Inside a flat 115 V heater, 76 × 296 mm, one layer between two insulating sheets must locate two windings and keep them off earthed metal at up to 450 °C, while a clamping force of 1,160 N still reaches the windings. Each winding is a 26 × 260 mm strip, 0.8 mm thick and 1.0 mm with its ribbon, centred 20 mm to one side of the heater's long midline; on that midline, measured from the heater's middle, pass four M5 studs at 57 and 103 mm each way and two 3 mm rivets at 80 mm each way. The ribbon crosses between the strips 122.8 mm from the middle at one end, and at the other 2.6 mm wide leads run to two M4 screw heads, 137 mm from the middle and 13 mm off the midline; 4,800 are used a year.

Thickness matters most here: at 0.8 mm the frame is 0.2 mm thinner than the windings, so the clamp presses on them and their heat passes into the wall. A frame thicker than 1.0 mm would take the load itself and leave the ribbon loose.

Mica insulates at 450 °C. The part is flat, so one stroke of a steel-rule die cuts it, a cheap tool for 4,800 a year.

Two windows, joined at one end, hold the winding strips with 0.2 mm of play at the sides and ends. Between them stays a spine 13.6 mm wide. Its 6.6 mm stud holes leave 3.5 mm of mica on each side, which keeps the ribbon away from the studs. Strips 4.8 mm wide remain along the outer edges.

At one end the spine stops 118 mm from the middle, and the ribbon crosses there. At the other end the windows run on to 141.5 mm, to make room for the screw heads and their leads.

The model, in FreeCAD:

```python
"""Heater frame. Its window locates the formers, and a spine keeps them off the studs. It is thinner than the windings, so that these take the clamp's load."""

import FreeCAD as App
import Part
from FreeCAD import Vector

SIDES = (-1, 1)
CLEAR = {3: 3.4, 4: 4.5, 5: 5.5, 6: 6.6}  # clearance holes
CORNER = 2
RIB_W = 35
HOOP_PITCH = 120
WELD_LAND = 4.5  # the heater lies between two stiffening ribs, RIB_W wide and HOOP_PITCH apart; this stays free beside each, for its weld and for scatter
HEATER_W, HEATER_L = HOOP_PITCH - RIB_W - 2 * WELD_LAND, 296
FORMER_T = 0.8
RIBBON_PITCH = 4.5
ZONE_TURNS = 18
FORMER_X = 20
FORMER_W = 26
FORMER_L = 260
FORMER_PLAY = 0.2
ZONE_Y = [s * 80 for s in SIDES]  # middles of the two wound lengths on each strip
ZONES = [[y + RIBBON_PITCH * (i - (ZONE_TURNS - 1) / 2) for i in range(ZONE_TURNS)] for y in ZONE_Y]
TURN_Y = ZONES[0] + ZONES[1]
POST_X = 13
POST_Y = -137
POST_HOLE = 9
TAIL_W = 2.6
HEATER_STUD_PITCH = 46
HEATER_STUDS = [(0, y + s * HEATER_STUD_PITCH / 2) for y in ZONE_Y for s in SIDES]
RIVET_HOLE = 3.2
HEATER_RIVETS = [(0, y) for y in ZONE_Y]


def block(xs, ys, zs):
    """A box between two x, two y and two z."""
    size = [abs(b - a) for a, b in (xs, ys, zs)]
    return Part.makeBox(*size, Vector(min(xs), min(ys), min(zs)))


def both(half, middle=0):
    return middle - half, middle + half


def holes(shape, points, d, depth):
    for x, y in points:
        shape = shape.cut(Part.makeCylinder(d / 2, depth, Vector(x, y, 0)))
    return shape


def mica_sheet(t):
    """The heater's outline, with the holes for its rivets and for the studs."""
    sheet = block(both(HEATER_W / 2), both(HEATER_L / 2), (0, t))
    corners = [e for e in sheet.Edges if abs(e.CenterOfMass.z - t / 2) < 1e-6]
    sheet = sheet.makeFillet(CORNER, corners)
    sheet = holes(sheet, HEATER_STUDS, CLEAR[6], t)
    return holes(sheet, HEATER_RIVETS, RIVET_HOLE, t)


end = FORMER_L / 2 + FORMER_PLAY
part = mica_sheet(FORMER_T)
part = part.cut(block(both(FORMER_X), (TURN_Y[-1], end), (0, FORMER_T)))
for s in SIDES:
    part = part.cut(block(both(FORMER_W / 2 + FORMER_PLAY, s * FORMER_X), both(end), (0, FORMER_T)))
    part = part.cut(block((s * (POST_X - POST_HOLE / 2), s * (FORMER_X + TAIL_W)), (POST_Y - POST_HOLE / 2, 0), (0, FORMER_T)))

result = part.removeSplitter()
Part.show(result)
```
